This is the top of a toy coach's canopy. It closes a shallow roof tray and holds a lamp in place. Heights are from the ceiling's underside, lengths from the lamp's axis.
- Tray: rim at 9 mm, from -51.5 to 56.8 mm lengthwise, 68.4 mm wide, corners of 5 mm radius.
- Lamp dome: comes up through the cap, 48 mm across low down and 47.2 mm at a height of 20. The top of its loose flange, 59 mm across, lies at 4.1 mm and must be clamped down.
- Two 2.3 x 8 mm thread-forming screws come up from below at ±41 mm on the centre line. The tray's floor ends at 3.9 mm there, in sockets 5.2 mm across.
- A child may lean on it with 70 N.
- 100,000 a year, visible from all sides.

The cap has two jobs, cover and clamp, and one ABS moulding is meant to do both. Outside it is a hipped shell 11 mm high, whose sides slope by 18 degrees from the tray's outline, with a 2.2 mm round along the top edge. The skin is 1.2 mm on the flat top and 1.14 mm on the slopes.

A collar hangs from the top round the dome and ends at 3.9 mm, 0.2 mm lower than the top of the dome's flange, so that the two screws clamp the lamp without any fastener of its own. With a collar that ends exactly at 4.1 mm, collar, bosses and rim all touch down together, and one moulded 0.1 mm short leaves the lamp loose. The longer collar meets the flange first, and does so even if it is moulded 0.1 mm short. The screws then draw the bosses down the last 0.2 mm, which bows the cap and the tray's floor slightly and presses the lamp down; the seam with the tray may open by up to 0.2 mm, most at mid-length. The collar's bore is 48.8 mm at its foot and tapers by one degree a side, which clears the dome by 0.4 to 0.5 mm.

Collar and screw bosses also prop the thin top in its middle, so the 70 N doesn't hang on the outer walls alone. The bosses are 5 mm across at the foot to enter the sockets, and give the screws 6.6 mm of thread. Everything draws in one direction. The bosses' walls are 2 mm thick where they join the 1.2 mm skin, so they will leave shallow sinks in the top, in full view. Walls of 0.7 mm would hardly sink, but they couldn't hold the screws. So the cap's whole outside gets a spark-eroded texture from the mould, about VDI 3400 Ref 30: a matt top doesn't mirror the light, and the sinks hardly show. The sides slope enough to release it. The cap looks duller than a smooth tray, and the seam parts the two.

The model, in FreeCAD:

```python
"""Roof cap. The hipped top of the canopy; its collar stands on the lamp dome's flange"""

import math
import FreeCAD as App
import Part
from FreeCAD import Vector

Z = Vector(0, 0, 1)
SIDES = (1, -1)
WALL = 1.5
THIN_WALL = 1.2
DRAFT = 1
SCREW_D = 2.3
PILOT_D = 1.8
BOSS_D = 5
SEAT = 1.4
ROOF_X = (-51.5, 56.8)
ROOF_HALF = 34.2
ROOF_R = 5
ROOF_H = 9
LAMP_T = 1.3
LAMP_GRIP = 0.2  # the collar reaches this far below the top of the dome's flange, and so meets it before bosses and rim sit
CAP_H = 11
DOME_R = 24
ROOF_SCREW_X = 41
ROOF_SCREW_Z = 2.5


def tan(degrees):
    return math.tan(math.radians(degrees))


def prism(points, way):
    """A polygon extruded along a vector."""
    return Part.Face(Part.makePolygon(points + points[:1])).extrude(way)


def peg(at, way, d, length, draft=DRAFT):
    """A round boss, pin or hole, d across where it starts; it narrows by the draft."""
    return Part.makeCone(d / 2, d / 2 - length * tan(draft), length, at, way)


def pilot(at, depth):
    """The hole in which a screw forms its thread, with a lead-in."""
    r = PILOT_D / 2 + 0.04
    points = [Vector(0, 0, 0), Vector(SCREW_D / 2, 0, 0), Vector(r, 0, 0.4),
              Vector(r - depth * tan(0.8), 0, depth), Vector(0, 0, depth)]
    profile = Part.Face(Part.makePolygon(points + points[:1]))
    return profile.revolve(Vector(0, 0, 0), Z, 360).translated(at)


def roof_form(inset):
    """The hipped block with conical corners, rounded around its top."""
    height = CAP_H - inset
    z0, z1 = ROOF_H, ROOF_H + height
    r0 = ROOF_R - inset
    r1 = r0 - height * tan(18)
    # centres of the corners
    xa, xb = ROOF_X[0] + ROOF_R, ROOF_X[1] - ROOF_R
    y = ROOF_HALF - ROOF_R

    along_y = prism([Vector(xa - r0, -y, z0), Vector(xb + r0, -y, z0),
                     Vector(xb + r1, -y, z1), Vector(xa - r1, -y, z1)], Vector(0, 2 * y, 0))
    along_x = prism([Vector(xa, -y - r0, z0), Vector(xa, y + r0, z0),
                     Vector(xa, y + r1, z1), Vector(xa, -y - r1, z1)], Vector(xb - xa, 0, 0))
    corners = []
    for i, (cx, cy) in enumerate([(xb, y), (xa, y), (xa, -y), (xb, -y)]):
        at = Vector(cx, cy, z0)
        corners.append(Part.makeCone(r0, r1, height, at, Z, 90).rotated(at, Z, 90 * i))

    form = along_y.multiFuse([along_x] + corners).removeSplitter()
    rim = [e for e in form.Edges if e.CenterOfMass.z > z1 - 0.01]
    return form.makeFillet(2.2 - inset, rim)


top = ROOF_H + CAP_H
cap = roof_form(0).cut(roof_form(THIN_WALL))

# The outside has a spark-eroded texture, about VDI 3400 Ref 30, against the sinks over the bosses
collar = peg(Vector(0, 0, top - 1), -Z, 2 * DOME_R + 3.4, top - 1 - WALL - 2 * LAMP_T + LAMP_GRIP)
seats = [Vector(s * ROOF_SCREW_X, 0, ROOF_SCREW_Z + SEAT) for s in SIDES]
bosses = [peg(at, Z, BOSS_D, top - ROOF_SCREW_Z - 2, -DRAFT) for at in seats]
cap = cap.multiFuse([collar] + bosses)

cap = cap.cut(peg(Vector(0, 0, 0), Z, 2 * DOME_R + 0.9, top))
for at in seats:
    cap = cap.cut(pilot(at, top - ROOF_SCREW_Z - SEAT - WALL))

result = cap
Part.show(result)
```
